This closes a 16 L lift-off disinfectant tank from below and leads mist up through it. Origin: mast axis, top of the sprayer housing.

- Tank wall: 360.6 square inside, 3 thick, narrowing 1° upward; it needs a leakproof joint and something to stand on.
- Mast socket: hole 70.4, from z 200 to 203.
- Housing: locating lip 353.4 square, 16 high. Its flat top bears load outside the basin (x ±110, y −62 to 110), the fan outlet (94 across at (0, −120), 6 high), a bay (x −170 to −80, y 56 to 100) and wells (34 across at (±150, ±150); 30 at (−107, −87)).
- Peg at (150, 100), 20 high: the tank may fit one way only.
- Mist rises within radius 53; fan air must sweep the basin first.
- Valve at (−150, 78): 22 mm seal closing at z 34, 4 mm stem lifting 1.6, spring 9 × 7.9 pushing up at z 30, from a washer clipped to the stem, its top at z 10.4 when shut.

1,000 a year.

Floor, duct and valve seat in one ABS moulding leave this part a single joint below the liquid's surface, round the tank's wall.

The floor is 3 mm thick, at z 30 to 33. Under 1.3 kPa a clear panel 354 mm square would sag by roughly a centimetre and take the valve with it, so eleven hollow feet carry it on the housing. In each wrong position of the tank, one of them lands on the peg.

The rim leaves a 0.5 mm seam for adhesive inside the tank's wall, which stands on a 2.5 mm flange. A rounded upper edge leads it in. Inside, the rim clears the lip by 0.6 mm.

A 120 mm hood reaches down to 2 mm above the housing, so the air has to dip into the basin. It narrows to a 75 mm duct, whose 70.2 mm neck enters the socket.

The valve closes on a lip only 0.4 mm wide, so a weak spring can seal it. Four 3.2 mm holes pass the liquid, and a long boss guides the stem.

CAD program (build123d, mm):

```python
"""Tank floor. Heights here are from the ground: the top of the sprayer housing, z 0 in the brief, lies at z = 480."""

import math
from build123d import *

WALL = 3  # all large mouldings
RIB_DRAFT = 0.6
INSIDE_R = WALL / 2  # where two moulded walls meet
SPRAYER_SEAM, SPRAYER_HALF, SPRAYER_DRAFT, SPRAYER_R = 480, 183.3, 1, 14
PEG_AT = (150, 100)
VALVE_AT = (-150, 78)
STEM_D = 4
CLIP_Z = 489
SEAT_Z = 514
VALVE_LIFT = 1.6
SEAT_D = 18.4
SEAT_LIP = 0.4
TANK_FLOOR_Z, HOOD_D, HOOD_TOP, DUCT_D, TANK_RIM = 510, 120, 560, 75, 2.5
TANK_LOW, GLUE_GAP = SPRAYER_SEAM + TANK_RIM, 0.5  # the tank's wall stands on its floor's flange
TANK_FEET, FOOT_D = [(62, -72), (60, 120), (122, -30), (140, 46)], 12  # they carry the full tank's floor round the basin, and keep the valve's height
MAST_D = 75
MAST_WALL = 2.3
MAST_Z = 683


def tan(degrees):
    return math.tan(math.radians(degrees))


def both_sides(points):
    return [(side * x, *rest) for x, *rest in points for side in (-1, 1)]


def shape(points, plane=Plane.XY):
    """A polygon on the plane; a third number rounds that corner."""
    area = sum(a[0] * b[1] - a[1] * b[0] for a, b in zip(points, [*points[1:], points[0]]))
    with BuildSketch() as sketch:
        Polygon(*[p[:2] for p in (points if area > 0 else points[::-1])], align=None)
        for x, y, radius in [p for p in points if len(p) > 2 and p[2]]:
            fillet(sketch.vertices().sort_by_distance((x, y, 0))[0], radius)
    return plane * sketch.sketch.face()


def pin(d, length, draft=RIB_DRAFT):
    """A cone from z = 0 that narrows over its length, up or down: a moulded boss or a core pin."""
    tip = d / 2 - abs(length) * tan(draft)
    return Solid.make_cone(d / 2, tip, abs(length), Plane.XY if length > 0 else Plane((0, 0, 0), (1, 0, 0), (0, 0, -1)))


def turned(points):
    """A solid of revolution about z, from (radius, z) points."""
    with BuildPart() as part:
        revolve(shape(points, Plane.XZ), Axis.Z)
    return part.part


def edges_at(part, z, d=None):
    """A part's level edges at height z; with d, only its circles of that diameter."""
    level = part.edges().filter_by(Plane.XY).filter_by_position(Axis.Z, z - 0.01, z + 0.01)
    return level.filter_by(GeomType.CIRCLE).filter_by(lambda edge: abs(2 * edge.radius - d) < 0.01) if d else level


def sprayer_half(z):
    return SPRAYER_HALF - (z - SPRAYER_SEAM) * tan(SPRAYER_DRAFT)


def sprayer_block(inset, low, top):
    """The sprayer's tapered square form, at inset under its outside."""
    side = 2 * (sprayer_half(low) - inset)
    with BuildPart() as block:
        with BuildSketch(Plane.XY.offset(low)):
            Rectangle(side, side)
        extrude(amount=top - low, taper=SPRAYER_DRAFT)
        fillet(block.edges().group_by(Axis.Z)[1], SPRAYER_R - inset)
    return block.part


SPRING_SEAT_Z = CLIP_Z + 0.6 + 0.8  # on the clip and its washer
MAST_BORE = MAST_D - 2 * MAST_WALL


def duct_profile(inset):
    """Hood and mist duct, at inset under their outside."""
    return [(HOOD_D / 2 - 1.2 * inset, TANK_FLOOR_Z + WALL - 0.4 * inset), (DUCT_D / 2 + 2 - inset, HOOD_TOP - 0.2 * inset, 30 + inset), (DUCT_D / 2 - inset, MAST_Z - WALL)]


KEY_FEET = [(-PEG_AT[1], PEG_AT[0]), (-PEG_AT[0], -PEG_AT[1]), (PEG_AT[1], -PEG_AT[0])]  # one of them meets the peg in each wrong position

top, guide = TANK_FLOOR_Z + WALL, SPRING_SEAT_Z + VALVE_LIFT
hood, neck, leg = HOOD_D / 2, MAST_BORE / 2 - 0.1, TANK_FLOOR_Z - SPRAYER_SEAM
duct = [(hood - 0.6, SPRAYER_SEAM + 2), (hood, TANK_FLOOR_Z), *duct_profile(0), (neck, MAST_Z - WALL), (neck - 0.1, MAST_Z - 0.5), (neck - 1.3, MAST_Z - 0.5), *duct_profile(WALL + 0.4)[::-1], (hood - 2.6, SPRAYER_SEAM + 2)]
with BuildPart() as floor:
    add(sprayer_block(0, SPRAYER_SEAM, TANK_LOW))
    add(sprayer_block(WALL + GLUE_GAP, SPRAYER_SEAM, top))
    fillet(floor.edges().group_by(Axis.Z)[-1], INSIDE_R + TANK_RIM)
    add(sprayer_block(WALL + GLUE_GAP + TANK_RIM, SPRAYER_SEAM, TANK_FLOOR_Z), mode=Mode.SUBTRACT)
    fillet(edges_at(floor, TANK_FLOOR_Z), INSIDE_R)
    with Locations((0, 0, top)):
        Hole(hood - 2, WALL)
    revolve(shape(duct, Plane.XZ))
    fillet([edge for z in (TANK_FLOOR_Z, top) for edge in edges_at(floor, z, HOOD_D)], INSIDE_R / 2)
    with Locations(*[(x, y, SPRAYER_SEAM) for x, y in both_sides(TANK_FEET) + KEY_FEET]):
        add(Pos(0, 0, leg) * pin(FOOT_D, -leg) - pin(FOOT_D - 4.2, leg))
    fillet(edges_at(floor, TANK_FLOOR_Z, FOOT_D), INSIDE_R / 2)
    with Locations((*VALVE_AT, top)):
        add(turned([(SEAT_D / 2 - 1, 0), (SEAT_D / 2 + 1, 0), ((SEAT_D + SEAT_LIP) / 2, SEAT_Z - top), ((SEAT_D - SEAT_LIP) / 2, SEAT_Z - top)]))
        with Locations((0, 0, -WALL)):
            add(pin(7.6, guide - TANK_FLOOR_Z))
        add(pin(STEM_D + 0.7, guide - top), mode=Mode.SUBTRACT)
        with PolarLocations(6.3, 4):
            Hole(1.6, WALL)

result = floor.part
```
